Please design the lip over which a floor robot's roller brush throws litter into its tray. Datum is the axis of the 8 mm steel rail that carries it, between two plates 336 mm apart.
- The floor is 23 mm below the datum.
- The roller's axis is 46 mm behind and 17 mm above; its radius is 40 mm.
- The tray slides in and out along the rail. Its underside slopes at 45 degrees, 6 mm from the datum, and must rest on this part. From 8.5 mm above the datum its rear wall stands upright, in line with the rail's axis.
- Litter up to 17 mm high has to get under from the front. The suction air comes in that way too, but fine dust should not escape.
- Wet grit and detergent; the part is replaced when worn. 3,000 a year.

The section is the same from end to end, and it has to bend, seal and slide. That makes it an extruded EPDM profile, cut to 335 mm so that it clears the plates by 0.5 mm at each end.

A 12 mm tube grips the rail: its 7.6 mm bore is stretched over the 8 mm bar, so no fastener is needed. Its 6 mm radius is just what the tray's slope rests on, and its underside stays 17 mm above the floor for the litter. It clears the roller by 3 mm.

Above the tube a wedge rises to 12 mm over the rail's axis and leans on the tray's rear wall. It closes the joint and gives the litter a ramp. Below, a flap little more than 1 mm thick at its tip trails rearward and ends 1.5 mm above the floor. Litter bends it up and passes; then it drops back.

The model, in FreeCAD:

```python
"""Sweeping lip. The ramp up which the roller throws dirt. It is pushed on the rear rail and leans on the tray; its thin flap trails, and bends up over litter. z runs along it from one end, x to the rear and y up. The origin is at floor level; the rail's axis lies at x = -66, y = 23."""

import FreeCAD as App
import Part
from FreeCAD import Vector

PLATE_X = 168
TIE_RODS = ((-115.2, 22), (-66, 23))
TRAY_Y = (-119.5, -65.5)
TRAY_Z = (19, 73)
LIP_L = 2 * PLATE_X - 1
Z = Vector(0, 0, 1)


def outline(corners):
    """A closed face through corners (u, v)."""
    points = [Vector(u, v, 0) for u, v in corners]
    return Part.Face(Part.makePolygon(points + points[:1]))


TIE_ROD_D = 8

brim, (y, z) = (TRAY_Y[1] - 0.4, TRAY_Z[0] + 15), TIE_RODS[1]
lip = outline([(y + 5, z), (brim[0] + 2, brim[1] + 1), brim, (y, z)]).extrude(Z * LIP_L)
flap = outline([(y + 1, z), (y + 12, 1.5), (y + 13.2, 2), (y + 2.8, z)]).extrude(Z * LIP_L)
lip = lip.multiFuse([flap, Part.makeCylinder(12 / 2, LIP_L, Vector(y, z, 0))])
lip = lip.cut(Part.makeCylinder(0.95 * TIE_ROD_D / 2, LIP_L, Vector(y, z, 0)))

result = lip.removeSplitter()
Part.show(result)
```
